A hand-tightened ring is wanted to hold a flanged pipe on the end of a pool cleaner's valve chamber, and to centre the joint in the frame's collar.

From the ring's lower end, z = 0, in mm:
- the chamber's male thread, right hand, 60°, pitch 3, pitch diameter 56.8, lies at z 0.5 to 12.5;
- the pipe's flange, 54.8 across, has its upper face at z 19, rising inward at 8°;
- the pipe's neck narrows from 47 across to about 42.4 at z 24.5, and the pipe goes on upward;
- the collar's bore is 63.8 at its top, z 19, and narrows to 63.2 at z 0; its outside is 68.

The joint takes a 100 N pull, and about 5 N m from a wet hand. The water is chlorinated and the sun strong. The shop makes 60,000 a year and has no unscrewing cores.

I treat this as a union nut in UV-stabilised ABS, as plain ABS turns brittle in the sun. The mould gives it a plain bore, since no core can unscrew; the thread is then chased on a lathe, four turns long, and a 4 mm relief behind it gives the tool somewhere to stop.

The skirt is 63.4 mm across at the collar's mouth, 0.2 mm a side less than the bore, and that centres the joint. It leaves about 2 mm outside the thread's groove.

Above the collar the ring widens to a 66 mm band, then narrows as a cone with twelve grip ribs. Inside the cone, twelve ribs about 2 mm thick reach down, and their ends press on the pipe's flange at the same 8° slope. Ribs do this without a thick shoulder, which would sink as it cools. They bear on about 60 mm², so 100 N gives 1.7 MPa. Tightening loads them more: with a friction of 0.2 at thread and ribs, 5 N m clamps with 5000 / (0.5 + 6.6 + 5.2), about 410 N. With the pull on top that is at most 510 N, or 8.5 MPa, and ABS yields near 40 MPa.

The model, in FreeCAD:

```python
"""Lock ring. A union nut: it clamps the outer pipe's flange to the chamber, and its skirt centres both in the collar.

Names that end in _S, and the thread's two ends, are stations along the cleaner's tube. The ring's lower end, z = 0, is at station 199.
"""

import math
import FreeCAD as App
import Part
from FreeCAD import Vector

DRAFT = 1
COLLAR_TOP_S = 218
RING_S = 199
PIPE_S = 215
RING_THREAD = (28.4, 199.5, 211.5)
PITCH, ENGAGE, FLANK_ANGLE, BACKLASH, TIP_PLAY = 3, 1.5, 30, 0.3, 0.25
RELIEF_L = 4  # groove behind each female thread
BORE_DRAFT = 0.6
FACE_DRAFT = 8  # slope of the pipe's flange, which the ends of the clamp ribs match
PIPE_R = 21
PIPE_FLANGE_R = 27.4
PIPE_FLANGE_T = 3
GRIP_RIBS = 12
RING_R, RING_TOP_R, RING_L, RING_GAP = 33, 27, 42, 0.6
RING_WALL, SKIRT_R, CLAMP_RIB_T = 2.6, 31.7, 2.2

X, Y, Z = Vector(1, 0, 0), Vector(0, 1, 0), Vector(0, 0, 1)


def lean(length, angle=DRAFT):
    """What a drafted wall gives way over that length."""
    return length * math.tan(math.radians(angle))


def outline(corners, across=X):
    """A polygon on the upright plane along that direction; a corner with a third number is rounded by it."""
    points = [across * c[0] + Z * c[1] for c in corners]
    bends = []
    for i, (corner, p) in enumerate(zip(corners, points)):
        if len(corner) == 3:
            radius = corner[2]
            a = (points[i - 1] - p).normalize()
            b = (points[(i + 1) % len(points)] - p).normalize()
            half = a.getAngle(b) / 2
            middle = p + (a + b).normalize() * (radius / math.sin(half) - radius)
            bends.append((p + a * (radius / math.tan(half)), middle, p + b * (radius / math.tan(half))))
        else:
            bends.append((p,))
    edges = []
    for i, bend in enumerate(bends):
        edges.append(Part.LineSegment(bends[i - 1][-1], bend[0]).toShape())
        if len(bend) == 3:
            edges.append(Part.Arc(*bend).toShape())
    return Part.Face(Part.Wire(edges))


def root_r(thread):
    """The core of a male thread."""
    return thread[0] - ENGAGE / 2 - TIP_PLAY


def major_r(thread):
    """The bottom of a female thread's groove."""
    return thread[0] + ENGAGE / 2 + TIP_PLAY


def nut_bore_r(thread, station):
    """The drafted bore in which a female thread is cut."""
    return thread[0] - ENGAGE / 2 + lean(thread[2] - station, BORE_DRAFT)


def make_turns(thread, station, width, tip):
    """Turns of a thread's section, of that width on the pitch radius, for a piece whose origin is at that station."""
    r, first, last = thread
    half = [(x, width / 2 - lean(x - r, FLANK_ANGLE)) for x in (root_r(thread) - 0.1, tip)]
    section = outline(half + [(x, -h) for x, h in reversed(half)]).OuterWire
    turn = Part.Wire(Part.makeHelix(PITCH, PITCH, r).Edges).makePipeShell([section], True, True)
    turn = turn.rotated(Vector(), Z, 90)
    return [turn.translated(Z * (first - station + k * PITCH)) for k in range(-1, round((last - first) / PITCH + 0.1) + 1)]


def make_female_groove(thread, station):
    r, first, last = thread
    turns = make_turns(thread, station, (PITCH + BACKLASH) / 2, major_r(thread))
    reach = Part.makeCylinder(r + PITCH, last - first + 3, Vector(0, 0, first - station - 2))
    return turns[0].multiFuse(turns[1:]).common(reach)


def relief(thread):
    """Radius and stations of the groove that the threading tool runs out into."""
    return major_r(thread) + 0.05, thread[2], thread[2] + RELIEF_L


def make_relief(thread, station):
    r, low, high = relief(thread)
    return Part.makeCylinder(r, high - low, Vector(0, 0, low - station))


def to_axis(points):
    """Closes a half section along the axis."""
    return [(0, points[0][1]), *points, (0, points[-1][1])]


def turned(points):
    """The solid of revolution of a half section."""
    return outline(to_axis(points)).revolve(Vector(), Z, 360)


def around(rib, start=0):
    """The ribs of a full circle, from that angle on."""
    return [rib.rotated(Vector(), Z, start + k * 360 / GRIP_RIBS) for k in range(GRIP_RIBS)]


def make_grip_rib(low, high):
    """A rib on a cone, between two sections: (z, radius of its crest, width)."""
    sections = []
    for z, r, w in (low, high):
        points = [Vector(r - 2.2, -w / 2 - 0.6, z), Vector(r, -w / 2, z), Vector(r, w / 2, z), Vector(r - 2.2, w / 2 + 0.6, z)]
        sections.append(Part.makePolygon(points + points[:1]))
    return Part.makeLoft(sections, True, True)


RING_BAND_Z, RING_SHOULDER_Z = COLLAR_TOP_S + RING_GAP - RING_S, PIPE_S + PIPE_FLANGE_T - RING_S
RING_BORE = [(nut_bore_r(RING_THREAD, RING_S) + 0.8, 0), (nut_bore_r(RING_THREAD, RING_S + 0.8), 0.8), (nut_bore_r(RING_THREAD, RING_S + RING_BAND_Z + 5), RING_BAND_Z + 5),
             (RING_TOP_R - RING_WALL, RING_L - 2.5, 1), (PIPE_R + 0.5, RING_L - 2.5), (PIPE_R + 0.45, RING_L)]


def make_lock_ring_blank():
    band, foot = RING_BAND_Z + 3, PIPE_R + 3.5
    ring = turned([(SKIRT_R - lean(RING_BAND_Z), 0, 0.5), (SKIRT_R, RING_BAND_Z), (RING_R, RING_BAND_Z), (RING_R, band, 0.6), (RING_R - 2, band),
                   (RING_TOP_R - 0.5, RING_L, 1)])
    ring = ring.multiFuse(around(make_grip_rib((band - 1, RING_R - 0.6, 5), (RING_L - 0.8, RING_TOP_R + 0.6, 1.2))))
    ring = ring.cut(turned(RING_BORE[:3]))
    # the seam of the inner cone lies under a clamp rib
    ring = ring.cut(turned(RING_BORE[2:]).rotated(Vector(), Z, 180 / GRIP_RIBS))
    # the ends of the ribs inside the cone bear on the pipe's flange
    seat = [(r, RING_SHOULDER_Z + lean(PIPE_FLANGE_R - r, FACE_DRAFT)) for r in (foot, PIPE_FLANGE_R + 1)]
    side = outline([*seat, (RING_TOP_R - 1.5, RING_L - 2), (foot - 0.5, RING_L - 2)])
    rib = side.translated(Y * -CLAMP_RIB_T).extrude(Y * (2 * CLAMP_RIB_T))
    w = CLAMP_RIB_T / 2
    front = outline([(lean(RING_L, BORE_DRAFT) - w, 0), (w - lean(RING_L, BORE_DRAFT), 0), (w, RING_L), (-w, RING_L)], Y)
    rib = rib.common(front.extrude(X * RING_R))
    return ring.multiFuse(around(rib, 180 / GRIP_RIBS)).removeSplitter()


ring = make_lock_ring_blank()
ring = ring.cut(make_relief(RING_THREAD, RING_S))
ring = ring.cut(make_female_groove(RING_THREAD, RING_S))

result = ring
Part.show(result)
```
